Each main pivot of a loading arm has two tapered roller bearings, 60 x 95 x 27, in one hub. This part keeps their inner rings apart.

- Nominal distance between the inner rings: 120. It varies a little from hub to hub, and the bearings' preload depends on it.
- The outer rings are held from outside by covers. An end screw on the shaft clamps the inner rings against this part with about 100 kN.
- The hub is closed first, and the 60 mm shaft is then pushed in blind.
- The bearings' 95 bore runs nearly 8 past each bearing. Between them it is rough and wider.
- Grease enters in the middle of the hub and must reach both bearings.
- 60 a year.

Preload is set by length here: a longer spacer presses the inner rings harder into the outer ones. So it is turned 0.1 too long and then ground to suit its own hub. That is cheaper than holding every hub to a few hundredths.

It is a C45 tube, 72 outside and 60.4 inside. The clamping force on its 1,200 mm² gives about 83 MPa.

Loose in a closed hub, a plain tube would drop and block the shaft. A collar of 94.5, 5 wide and 1 mm from one end, lies in the finished part of the 95 bore and holds that end of the tube near the centre. The shaft comes in there, and the chamfers lead it.

The collar does stand in the grease's way to one bearing. The gap round it is 0.25 mm, or some 70 mm², which is narrow but enough for a grease gun.

CAD program (FreeCAD, mm):

```python
"""Bearing spacer."""

import FreeCAD as App
import Part
from FreeCAD import Vector

HUB_W = 190
SHAFT_D = 60
TAPER_D = 95
TAPER_W = 27
COVER_SPIGOT = 8

BEARING_OUT = HUB_W / 2 - COVER_SPIGOT  # from a hub's middle to the outer face of each bearing
BEARING_SPACER_L = 2 * (BEARING_OUT - TAPER_W)  # ground to suit its hub, which sets the preload


def bearing_spacer(length, edge=0.8):
    """Its collar lies in the hub's bore, and holds it up to the shaft as that comes in."""
    r = 72 / 2
    sleeve = Part.makeCylinder(r, length)
    collar = Part.makeCylinder((TAPER_D - 0.5) / 2, 5, Vector(0, 0, BEARING_SPACER_L - 6))
    bore = Part.makeCylinder((SHAFT_D + 0.4) / 2, length)
    spacer = sleeve.fuse(collar).removeSplitter().cut(bore)

    # every proud edge is chamfered, but not the corners where the collar meets the sleeve
    proud = []
    for e in spacer.Edges:
        if not isinstance(e.Curve, Part.Circle):
            continue
        at_end = min(abs(e.Curve.Center.z), abs(e.Curve.Center.z - length)) < 0.01
        if at_end or e.Curve.Radius > r + 0.01:
            proud.append(e)
    return spacer.makeChamfer(edge, proud)


result = bearing_spacer(BEARING_SPACER_L)
Part.show(result)
```
